Inside the hoist's lever a pawl must drive a toothed gear clockwise, anticlockwise, or not at all. 20,000 a year.

Its pivot is the datum: a selector shank with a hexagon 7.8 mm across flats, which turns it 45° to either side. The gear's axis is 44 mm from the pivot. The gear has 15 teeth, with tips at 29 mm radius and roots at 24.5 mm. Along the pivot, with z = 0 at the pawl's lower face, the teeth run from 2.4 to 10.4; they shift 1.7 mm down as the brake wears and 1 mm up when it opens. The shank's hexagon runs from z = 0 to 9.2, where a thicker round part begins, so there is 9.2 mm of height for the pawl.

On the side away from the gear, a sprung plunger with a round nose of 3.5 mm radius pushes straight at the pivot with 9 to 21 N. It has to hold all three settings and let the pawl click over teeth on the return stroke. The drive force is 2.1 kN at most. Dry, some dust.

Two settings mirror each other, so the pawl is symmetrical, with a tip on each side. A tip stands 25 mm from the pivot. Turned by 45°, it reaches in to 26.7 mm from the gear's axis, 2.3 mm deep in the teeth. In neutral the nearest point is 7 mm clear of them.

The tail does the holding. A notch in its middle, 12.8 mm from the pivot, catches the plunger's nose in neutral. In the other settings the nose presses on a sloping flank, which keeps turning the tip into the gear yet gives way when a tooth pushes it back.

The pawl is 9 mm thick, so at least 5.6 mm of tooth stays covered however the gear shifts. An 8 mm hexagon bore fits the shank.

The outline is the same all the way through, so it is pressed from steel powder to 7.2 g/cm³, sintered and hardened to 40 HRC for the tips and the rubbed flanks.

The part in CadQuery (millimetres):

```python
"""Change pawl."""

from math import cos, hypot, pi
import cadquery as cq

SELECTOR_HEX = 8
CHANGE_PAWL_T = 9
CHANGE_PAWL = [(5, 8, 6), (13, 5.5, 6), (24.3, 5.5, 0.8), (25.05, 1.3, 1), (9.5, -2.5, 2), (3.2, -14.8, 1), (0, -12.6, 1)]  # back, tip, flank, crest, notch


def rounded(corners, thickness):
    """A plate with a polygon of corners (x, y, radius)."""
    plate = cq.Workplane("XY").polyline([c[:2] for c in corners]).close().extrude(thickness)
    for r in sorted({c[2] for c in corners} - {0}):
        points = [(x, y) for x, y, radius in corners if radius == r]
        plate = (
            plate.edges("|Z")
            .filter(lambda e: any(hypot(e.Center().x - x, e.Center().y - y) < 1e-4 for x, y in points))
            .fillet(r)
        )
    return plate


def symmetric(side):
    return side + [(-x, *rest) for x, *rest in reversed(side) if x]


hexagon = cq.Workplane("XY").polygon(6, SELECTOR_HEX / cos(pi / 6)).extrude(CHANGE_PAWL_T)

result = rounded(symmetric(CHANGE_PAWL), CHANGE_PAWL_T).cut(hexagon)
```
